Wires and an air hose come down through the hollow first joint of a robot arm, which turns 175° either way. They have to be held in the arm's foot, so that the twist stays above that point. Heights are from the foot's underside, positions from the joint's axis.

- The foot has a flat web facing down at 96 mm, with two M5 threads at x = ±12, y = -27 mm.
- A ring of screw heads round the web leaves a free circle of 43 mm radius.
- Two rubber-lined clips, DIN 3016 for 16 mm, hold the wires and the 16 mm union at the end of the 8 mm air hose upright at x = ±11.5, y = 0, 24 mm up. Each clip's seat is 10.3 mm from its loop's axis, and its M5 screw 14.5 mm further out in x.
- Someone plugging in may pull sideways with 50 N.
- Dry, inside a closed foot. 200 a year.

The clips sit 72 mm below the only surface that can hold them, facing sideways. One bend joins the two faces, so this is an angle of 3 mm galvanised sheet, laser-cut and bent, with no coating needed inside the foot.

The upright leg's face lies 10.3 mm behind the axis, which puts both loops on their lines. It is 68 mm wide, to reach the clip screws at x = ±26, and ends 10 mm below them. Those two holes are tapped M5 in the sheet, since a nut behind the leg would be hard to hold.

The short flange has two 5.5 mm holes for the foot's threads. Its corners are cut to a radius of 41 mm, 2 mm inside the ring of screw heads. A 50 N pull gives 3.5 N m at the flange's screw line, where 51 mm of width is left: 46 MPa.

The model, in FreeCAD:

```python
"""Cable hanger. Hangs in the foot, inside the ring of screw heads, and keeps the twist of the joint's wires above its clips"""

import math

import FreeCAD as App
import Part
from FreeCAD import Vector

X, Y, Z = Vector(1, 0, 0), Vector(0, 1, 0), Vector(0, 0, 1)
CLEAR = {4: 4.5, 5: 5.5, 6: 6.6, 8: 9, 10: 11, 12: 13.5, 16: 18}
WEB_Z = -4
FOOT_H = 100
P_CLIP = 16
P_CLIP_T = 0.8
P_CLIP_LINER = 1.5
P_CLIP_SCREW = 14.5
P_CLIP_H = P_CLIP / 2 + P_CLIP_LINER + P_CLIP_T  # from its seat to the middle of its loop
HANGER_T, HANGER_W, HANGER_R, HANGER_SCREWS = 3, 68, 41, [(-12, -27), (12, -27)]  # cable hanger in the foot
P_CLIP_X = 11.5
P_CLIP_Z = 24


def folded(start, corner, end, thickness, x):
    """Section at x of a sheet that runs up from start and bends toward -y at corner; the bend has the thickness as its inner radius."""
    (y, bottom), (_, top), (y_end, _) = start, corner, end
    bend_y, bend_z = y - 2 * thickness, top - 2 * thickness

    def point(y, z):
        return Vector(x, y, z)

    def bend(radius):
        middle = radius * math.sqrt(0.5)
        return Part.Arc(
            point(bend_y + radius, bend_z),
            point(bend_y + middle, bend_z + middle),
            point(bend_y, bend_z + radius),
        ).toShape()

    edges = [
        Part.makeLine(point(y, bottom), point(y, bend_z)),
        bend(2 * thickness),
        Part.makeLine(point(bend_y, top), point(y_end, top)),
        Part.makeLine(point(y_end, top), point(y_end, top - thickness)),
        Part.makeLine(point(y_end, top - thickness), point(bend_y, top - thickness)),
        bend(thickness),
        Part.makeLine(point(y - thickness, bend_z), point(y - thickness, bottom)),
        Part.makeLine(point(y - thickness, bottom), point(y, bottom)),
    ]
    return Part.Face(Part.Wire(edges))


def drill(shape, places, diameter, depth, direction):
    return shape.cut([Part.makeCylinder(diameter / 2, depth, place, direction) for place in places])


def clip_place(side):
    """In the foot: the seat of the clip for the wires (-1) or for the air union (1), with x toward its screw."""
    x_dir = X * side
    return App.Placement(Vector(side * P_CLIP_X, -P_CLIP_H, P_CLIP_Z), App.Rotation(x_dir, Y.cross(x_dir), Y, "ZXY"))


HANGER_THREADS = [clip_place(side).multVec(Vector(P_CLIP_SCREW, 0, 0)) for side in (-1, 1)]

top = FOOT_H + WEB_Z
section = folded((-P_CLIP_H, P_CLIP_Z - 10), (-P_CLIP_H, top), (HANGER_SCREWS[0][1] - 8, top), HANGER_T, -HANGER_W / 2)
hanger = section.extrude(X * HANGER_W)
hanger = hanger.common(Part.makeCylinder(HANGER_R, top))
hanger = drill(hanger, [Vector(x, y, top) for x, y in HANGER_SCREWS], CLEAR[5], HANGER_T, -Z)
hanger = drill(hanger, HANGER_THREADS, 5, HANGER_T, -Y)

result = hanger.removeSplitter()
Part.show(result)
```
